Hold down a battery pack, 180 mm long, 100 wide and 75 high, 2.8 kg, in a cart that two people sometimes carry and tilt. One per cart, 300 a year.

Measure from the steel tray floor on which you stand, and from the pack's middle. The pack rests on squeezed foam, so its underside is at 3.5 mm and its top at 78.5. No steel may touch it: a foam liner 46 mm wide and 5 mm thick goes on top and should end up at 3.5 mm; pads 3 mm thick go at both ends and should end up at 2 mm.

M4 screws come from above at ±100.5 mm along the pack's length, into threads below the tray. You pass down between two ribs 216 mm apart, and a hatch closes 92 mm above the tray floor. The pack is changed by hand through that hatch.

The foam's squeeze fixes the inside: 180 + 2 x 2 = 184 mm between the legs, and 78.5 + 3.5 = 82 mm under the top. Once the feet are screwed down, the foam has its right thickness to within 0.4 mm, without any adjusting.

It is a hat-shaped strap of 2.5 mm DC01, laser cut with four bends, tumbled and zinc plated. The top is at 84.5 mm, well below the hatch. The strap is 40 mm wide, so the 46 mm liner stands out 3 mm on each side and covers the edges.

If the cart were turned over, the pack's 27 N on the 184 mm span would give about 27 x 184 / 8 = 620 N mm, or 15 MPa in that section. The foam presses harder: a soft microcellular polyurethane takes about 0.02 MPa at 30% squeeze, which is 170 x 40 x 0.02 = 136 N. Together they give 163 x 184 / 8 = 3,750 N mm, or 90 MPa with the top taken as a plain beam, and DC01 may yield from 140.

So the foam sets the sheet, not the pack's weight. In 1.5 mm sheet the same sum gives 250 MPa. Under 136 N that top would bow 4.7 mm as a plain beam, and still 1.8 mm with the legs' help, which is more than the liner's squeeze of 1.5 mm. It would settle with the liner about 1 mm too thick in the middle. The 2.5 mm top bows 0.4 mm with the legs' help.

The bends have an inside radius of 1.5 mm, less than the sheet's thickness, so that the screw heads sit flat: each foot is flat from 96 mm outward, and a 7.6 mm head begins at 96.7.

The feet end at ±106 mm, which lets the strap down between the ribs, and have 4.5 mm holes and 3 mm corners. The holes begin little more than 2 mm from the bends, which would pull them oval, so they are drilled after bending, from below. Two screws free the pack.

The part in CadQuery (millimetres):

```python
"""Battery strap. Deburred, and lined with foam that is wider than it: no steel touches the pack."""

import cadquery as cq

SHEET = 2.5  # 1.5 would bow by more than the liner's squeeze
BEND = 1.5  # inside radius, small enough for the screw heads to sit flat
CLEAR = {3: 3.4, 4: 4.5, 5: 5.5, 6: 6.6}
BATTERY = (180, 100, 75)
PAD = (170, 90, 5)
LINER = (170, 46, 5)
PAD_SQUEEZE = 1.5
LIP_PAD, LEG_PAD, SIDE_SQUEEZE = (170, 22, 3), (64, 46, 3), 1  # foam at its sides and ends
STRAP_WIDE = 40
STRAP_LONG = 212
STRAP_HOLES = 201
BATTERY_ROOM = (BATTERY[0] + 2 * (LEG_PAD[2] - SIDE_SQUEEZE), BATTERY[1] + 2 * (LIP_PAD[2] - SIDE_SQUEEZE), BATTERY[2] + PAD[2] + LINER[2] - 2 * PAD_SQUEEZE)  # inside strap and tray


def inside_bend(edge):
    """Whether an edge across the strap is on the inside of its bend."""
    return SHEET / 2 < edge.Center().z < BATTERY_ROOM[2] + SHEET / 2


def at_bend(edge):
    """Whether an edge across the strap is at a bend, not at an end."""
    return abs(edge.Center().x) < STRAP_LONG / 2 - 1


end, leg, top = STRAP_LONG / 2, BATTERY_ROOM[0] / 2, BATTERY_ROOM[2]
strap = (
    cq.Workplane("XZ")
    .polyline([
        (-end, 0), (-leg, 0), (-leg, top), (leg, top), (leg, 0), (end, 0),
        (end, SHEET), (leg + SHEET, SHEET), (leg + SHEET, top + SHEET),
        (-leg - SHEET, top + SHEET), (-leg - SHEET, SHEET), (-end, SHEET),
    ])
    .close()
    .extrude(STRAP_WIDE / 2, both=True)
)
strap = strap.edges("|Y").filter(lambda e: at_bend(e) and inside_bend(e)).fillet(BEND)
strap = strap.edges("|Y").filter(lambda e: at_bend(e) and not inside_bend(e)).fillet(BEND + SHEET)
strap = strap.edges("|Z").edges("<X or >X").fillet(3)

# drilled after bending, which would pull them oval
holes = cq.Workplane("XY").rarray(STRAP_HOLES, 1, 2, 1).circle(CLEAR[4] / 2).extrude(2 * SHEET, both=True)

result = strap.cut(holes)
```
